Please design the upright for a four-tier picking cart, four per cart, 20,000 a year.

Heights are from its foot. Clip-on sleeves and the customer's accessories need a 25.4 mm round outside with round grooves, 1 mm radius and 0.4 mm deep, every 25.4 mm. Sleeve ribs sit at 131.2, 588.4, 1,020.2 and 1,477.4 mm, and at 969.4 mm for the handle. The top shelf's lock reaches to 1,489.9 mm. A castor bush enters the foot: a plug 21.7 mm in diameter and 20 mm long, under a 25.4 mm flange that is welded to the foot. A push-in plug closes the top.

The worst load is a castor striking a door sill, which bends the upright by 169 Nm at 106 mm, in the mouth of the lowest shelf lock, and presses it lengthwise with 957 N. Use is indoors, dry, wiped weekly.

The bending moment settles the wall. There is a groove right where the 169 Nm acts, so the section under the groove counts. Tube of 25.4 × 1.6 mm keeps 1.2 mm there and a modulus of 492 mm³, giving 343 MPa of bending and 11 of compression, 354 against 355 for S355. With a 1.2 mm wall, 0.8 mm would remain and bending alone would reach 490 MPa.

The bore is 22.2 mm, which leaves the bush 0.5 mm of play for the tube's weld seam.

The length is 1,490 mm, level with the top lock. There are 57 grooves, the first at 55 mm, so every rib position falls on one and shelves can move in single steps.

The tube is sawn, and all grooves are ground in one holding with formed wheels, which keeps their pitch true. That is slow for 20,000 a year; rolling would suit the volume better. Both ends are open, so the plating bath drains. Nickel and chromium go on after the bush is welded in.

The part in FreeCAD (millimetres):

```python
"""Post."""

import math

import FreeCAD as App
import Part
from FreeCAD import Vector

POST_D, POST_L = 25.4, 1490
GROOVE_PITCH, GROOVE_FIRST, GROOVES, GROOVE_R, GROOVE_DEEP = 25.4, 55, 57, 1, 0.4
POST_WALL = 1.6  # the round grooves are ground, not rolled; under them is left the 1.2 wall of a rolled post
POST_BORE = POST_D - 2 * POST_WALL


def groove_z(groove):
    return GROOVE_FIRST + groove * GROOVE_PITCH


# half the width of a groove at the post's surface
groove_half = math.sqrt(GROOVE_R**2 - (GROOVE_R - GROOVE_DEEP) ** 2)

start = Vector(POST_BORE / 2, 0, 0)
last = Vector(POST_D / 2, 0, 0)
profile = [Part.LineSegment(start, last).toShape()]
for k in range(GROOVES):
    z = groove_z(k)
    lower = Vector(POST_D / 2, 0, z - groove_half)
    bottom = Vector(POST_D / 2 - GROOVE_DEEP, 0, z)
    upper = Vector(POST_D / 2, 0, z + groove_half)
    profile.append(Part.LineSegment(last, lower).toShape())
    profile.append(Part.Arc(lower, bottom, upper).toShape())
    last = upper
top = [last, Vector(POST_D / 2, 0, POST_L), Vector(POST_BORE / 2, 0, POST_L), start]
profile += Part.makePolygon(top).Edges

post = Part.Face(Part.Wire(profile)).revolve(Vector(0, 0, 0), Vector(0, 0, 1), 360)

result = post
Part.show(result)
```
